- Catches oil that a flexible blade wipes off a turning disk, and carries it past the disk's rim.
- Datum: midway between the blade's two screws; x runs down the trough, which falls 10°.
- Blade: held by #8-32 screws at x = ±31.75, on 6.35 mm spacers that stand on a seat at 45° to the disk. Its lower part spans x = ±44.5 and ends 8 mm below the screws.
- A 3 mm plate closes the high end and must clear the blade.
- Support: a post at x = 72 with a saddle below, and a bridge from there to x = 100. The bridge meets the trough's upper edge, 20 mm up the slope from the screws.
- Receiver: an open channel below, from x = 81 to x = 155.
- Load: 100 N from a hand at the high end.
- Oil and coolant up to 60 °C; must not leak.
- Yearly need: 1,500.

A V channel does two jobs with one bend: the wall nearer the disk is the blade's 45° seat, and the corner is the gutter. I cut it from 3 mm mild steel and bend it square, with 38 mm sides. The screws sit 18 mm up the wall, so the wall's edge meets the bridge 20 mm above them and the blade's lower edge stays 10 mm up from the corner.

The channel is 147 mm long, and the end plate makes it 150. That puts the plate's inner face 1.5 mm beyond the blade and the open end about 20 mm inside the receiver's near lip.

Bending isn't the limit: 100 N over about 120 mm gives well under 30 MPa in this section, though the stress is higher beside the saddle. The 3 mm wall is there for the threads, nearly four turns of #8-32 with no nuts to hold, and for easy welding. The outer corners at the open end are rounded to 2 mm for the hands that wipe it out.

The model, in CadQuery:

```python
"""Front trough, drawn level with the blade's wall flat; x starts at the end plate's outer face, so the brief's datum is at x = 49, y = 18."""

import cadquery as cq

NO8 = (4.17, 0.794, 8.2, 2.9)  # #8-32 UNC
T, BEND_R, CORNER_R = 3, 3, 2
WIPER_L = 150
WIPER_LEG = 38
BLADE_X, BLADE_PITCH, SCREW_ROW = 49, 63.5, 18  # the screws' place along the trough, and up its inner wall
BLADE_HOLES = (BLADE_X - BLADE_PITCH / 2, BLADE_X + BLADE_PITCH / 2)


def angle(wide, high, start, end):
    """Sheet bent square, with its outer corner along the X axis."""
    middle = (start + end) / 2
    return (
        cq.Workplane("YZ", origin=(start, 0, 0))
        .polyline([(0, 0), (wide, 0), (wide, T), (T, T), (T, high), (0, high)])
        .close()
        .extrude(end - start)
        .edges(cq.selectors.NearestToPointSelector((middle, T, T)))
        .fillet(BEND_R)
        .edges(cq.selectors.NearestToPointSelector((middle, 0, 0)))
        .fillet(BEND_R + T)
    )


channel = (
    angle(WIPER_LEG, WIPER_LEG, T, WIPER_L)
    .edges("|Z and >X and >Y")
    .fillet(CORNER_R)
    .edges("|Y and >X and >Z")
    .fillet(CORNER_R)
)

# #8-32 for the blade
screws = (
    cq.Workplane("XY")
    .pushPoints([(x, SCREW_ROW) for x in BLADE_HOLES])
    .circle(NO8[0] / 2)
    .extrude(T)
)

result = channel.cut(screws)
```
